A U-shaped sheet hood hides the drive on top of a lifting column and rides up and down with it; this piece closes its top and its open back. Inside, the hood measures 248 mm between its sides and is 281 mm high, and its back edge lies 176 mm behind the inner face of its front. From the middle of the column, which is 12.5 mm to the right of the hood's own middle, a mast offers M3 threads at x = ±16 and ±48, 47 mm behind that inner face, under the lid. The hood has no other support: about 1.1 kg hangs from the lid by two M3 screws in each side, 14 mm below the top, 24 and 154 mm behind the front's inner face. Service staff take it off now and then; 150 are needed a year.

Since the whole hood hangs from it, the lid is a bracket as much as a cover. It is laser-cut and folded from 3 mm 5052 and powder coated. That thickness holds M3 threads of six turns directly, so the hood's thinner sides need only clearance holes and there are no loose nuts inside.

The top carries a 22 mm flange down each side for the hood's screws. The back is folded down from the top over the full 281 mm. Flanges and back both have 0.3 mm of play to each side of the hood, and so measure 247.4 mm across. At the hood's full 248 mm the lid would jam as it is slid in from behind, for the powder coat on lid and hood takes up some 0.3 mm of the 0.6 mm in all. The screws draw the hood's thin sides against the flanges. The top also stops 1.5 mm short of the front.

Four screws through the top go into the mast, and with 11 N of hood and 9 N of lid they are hardly loaded. Taking out those four frees lid and hood together, though the cable chain still holds on to the hood. Taking out the hood's four as well frees the lid alone, but then nothing carries the hood: it must be held before its last screws come out, or it drops down the column.

The model, in CadQuery:

```python
"""Hood lid, placed as in the machine: x = 0 is the middle of the column, y runs to the rear, with the inner face of the hood's front at y = -303.98, and the top is at z = 1312."""

import cadquery as cq

CLEAR = {3: 3.4}  # ISO 273 medium

SHEET = 1.52
GAUGE_11 = 3.04
HOOD_XS = (-138, 113)
HOOD_YS = (-305.5, -128)
HOOD_ZS = (1031, 1312)
MAST_Y = -241


def slab(xs, ys, zs):
    """A block between the given faces."""
    return cq.Workplane("XY", origin=(xs[0], ys[0], zs[0])).box(
        xs[1] - xs[0], ys[1] - ys[0], zs[1] - zs[0], centered=False
    )


t, play = GAUGE_11, 0.3  # play to each side of the hood; the powder coat takes up half of it
xs = (HOOD_XS[0] + SHEET + play, HOOD_XS[1] - SHEET - play)
ys = (HOOD_YS[0] + SHEET + 1, HOOD_YS[1])
low, top = HOOD_ZS

# Top with a flange for each side
flange_ys = (ys[0] + 12, ys[1] - 10)
flanges = (
    slab(xs, flange_ys, (top - 22, top))
    .edges("|Y and >Z").fillet(2 * t)
    .cut(
        slab((xs[0] + t, xs[1] - t), flange_ys, (top - 22, top - t))
        .edges("|Y and >Z").fillet(t)
    )
)

# Top and back, folded between the flanges
fold_xs = (xs[0] + 2 * t + 0.5, xs[1] - 2 * t - 0.5)
fold = (
    slab(fold_xs, (ys[0] + 0.5, ys[1]), (low, top))
    .edges("|X and >Y and >Z").fillet(2 * t)
    .cut(
        slab(fold_xs, (ys[0] + 0.5, ys[1] - t), (low, top - t))
        .edges("|X and >Y and >Z").fillet(t)
    )
)

# Full width of the back
back = slab(xs, (ys[1] - t, ys[1]), (low, top - 10))

# Tapped M3 holes, from the flanges' outer faces
side_holes = (
    cq.Workplane("YZ", origin=(xs[0], 0, 0))
    .pushPoints([(y, top - 14) for y in (-280, -150)])
    .circle(3 / 2)
    .extrude(xs[1] - xs[0])
)

# Clearance holes for the M3 screws in the top
top_holes = (
    cq.Workplane("XY", origin=(0, MAST_Y - 16, top))
    .rarray(32, 1, 4, 1)
    .circle(CLEAR[3] / 2)
    .extrude(-t)
)

result = flanges.union(fold).union(back).cut(side_holes).cut(top_holes)
```
